Rain must not get into the mechanism box where an insulating pole stands on its roof. Please design the seal for that joint.

Everything is centred on the pole's axis. The pole's foot is a flat ring, 165 mm outside and 100 mm inside. Four brass inserts, 18 mm across on a 96 mm square, stick out of the foot, pass through the roof and land on a steel plate. They carry the whole load and fix the gap between foot and roof at 2 mm. The roof is 3 mm sheet with clearance holes of 20 mm round the inserts, so water that reaches them is inside. Expect sun at the rim, frost, and a roof that isn't perfectly flat after welding. We need 1,800 a year, three for each unit.

The inserts fix the gap, so the seal carries no load and can be soft. Closed-cell EPDM foam suits this: it follows a roof that welding has left uneven, and it doesn't soak up water.

Free thickness is 3 mm. In the 2 mm gap that is a squeeze of one third, enough to take up waviness without much force on a 3 mm roof.

The ring covers the whole foot, 164 mm outside and 100 mm inside, and so seals round every insert as well as round the pole. The rim stays 0.5 mm inside the foot's edge. The four holes are 18.5 mm, a close fit on the inserts, which also locate the ring during assembly. About 5 mm of foam remains between each hole and the outer edge. All of it is a flat outline, cut with one steel-rule die.

The part in build123d (millimetres):

```python
"""Pole gasket."""

from build123d import *

O = (0, 0)
FOAM_T = 3
POLE_BOLTS = [(a * 48, b * 48) for a in (-1, 1) for b in (-1, 1)]
POLE_FOOT_D = 165
POLE_FOOT_BORE = 100
INSERT = (18, 30)
CUT = Mode.SUBTRACT


def holes(d, *spots):
    """Round holes in the open sketch."""
    with Locations(*spots):
        Circle(d / 2, mode=CUT)


with BuildPart() as gasket:
    with BuildSketch():
        Circle(POLE_FOOT_D / 2 - 0.5)
        holes(POLE_FOOT_BORE, O)
        holes(INSERT[0] + 0.5, *POLE_BOLTS)
    extrude(amount=FOAM_T)

result = gasket.part
```
